Twelve flash LEDs sit on a board, 280 x 170, round the lens hood of a camera head. The part behind the board carries it and takes its heat. 40 a year.

- Datum: the middle of the board's back. A spacer frame, 270 x 86, bears on the part 26 behind it.
- The hood's tube, 146 x 64 with R8 corners, passes through the middle.
- Four M4 screws come from behind at (±100, ±33.6) and end in the part.
- M3 screws from the front: board at (±135, ±60.5), (±115, ±80.6) and (0, ±80.6); hood at (±84, 0) and (±45, ±40.3).
- A 12 mm cable bush at (-128, 0).
- Heat: 1.8 W on average.
- The head hangs on arms, so mass counts. Rain and dust.

At 1.8 W, cooling is the easy part; a plain plate would manage. What matters is bridging 26 mm without the weight. A solid block would be 2.7 kg. Finned 6063 profile, with a 12 mm base and 14 mm fins, comes to about 1.7 kg, and the spacer bears on the fin tips.

The 26 fins are 2 thick at a pitch of 6.72. All screw rows lie at whole pitches from the middle, which is always between two fins. The gap of 4.72 lets the M4 screws come through from behind, and every thread has the full 12 mm of base.

The profile is sawn to 280. A window of 148 x 66 is milled from the fin side, leaving 1 round the hood's tube, and the holes are drilled in a jig. It is black anodised. The fins run along the length, so they lie level in use and cool less well than upright ones.

The part in CadQuery (millimetres):

```python
"""Heat sink. z = 0 lies on the fin tips; the board's back, the brief's datum, is at z = 26."""

import cadquery as cq

SIDES = (-1, 1)
CORNERS = [(sx, sy) for sy in SIDES for sx in SIDES]
SINK, SINK_BASE, FINS, FIN_T = (280, 170, 26), 12, 26, 2
FIN_PITCH = (SINK[1] - FIN_T) / (FINS - 1)
SINK_WINDOW = (148, 66)
SINK_WINDOW_R = 8
STACK_SCREW, HOOD_SCREW_X, HOOD_SCREW, LED_LEAD_X = (100, 5 * FIN_PITCH), 84, (45, 6 * FIN_PITCH), -128
LED_END_SCREW, LED_EDGE_SCREW = (135, 9 * FIN_PITCH), (115, 12 * FIN_PITCH)


def four(x, y):
    return [(sx * x, sy * y) for sx, sy in CORNERS]


LED_LEAD_D = 12

HOOD_SCREWS = [(side * HOOD_SCREW_X, 0) for side in SIDES] + four(*HOOD_SCREW)
LED_SCREWS = four(*LED_END_SCREW) + four(*LED_EDGE_SCREW) + [(0, side * LED_EDGE_SCREW[1]) for side in SIDES]

fins = cq.Workplane("XY").rarray(1, FIN_PITCH, 1, FINS).rect(SINK[0], FIN_T).extrude(SINK[2])
window = (
    cq.Workplane("XY")
    .box(*SINK_WINDOW, SINK[2], centered=(True, True, False))
    .edges("|Z")
    .fillet(SINK_WINDOW_R)
)

sink = (
    cq.Workplane("XY", origin=(0, 0, SINK[2] - SINK_BASE))
    .box(SINK[0], SINK[1], SINK_BASE, centered=(True, True, False))
    .union(fins)
    .cut(window)
    .faces(">Z")
    .workplane(origin=(0, 0, SINK[2]))
    .pushPoints(four(*STACK_SCREW))
    .hole(4)
    .pushPoints([(LED_LEAD_X, 0)])
    .hole(LED_LEAD_D)
    .pushPoints(LED_SCREWS + HOOD_SCREWS)
    .hole(3)
)

result = sink
```
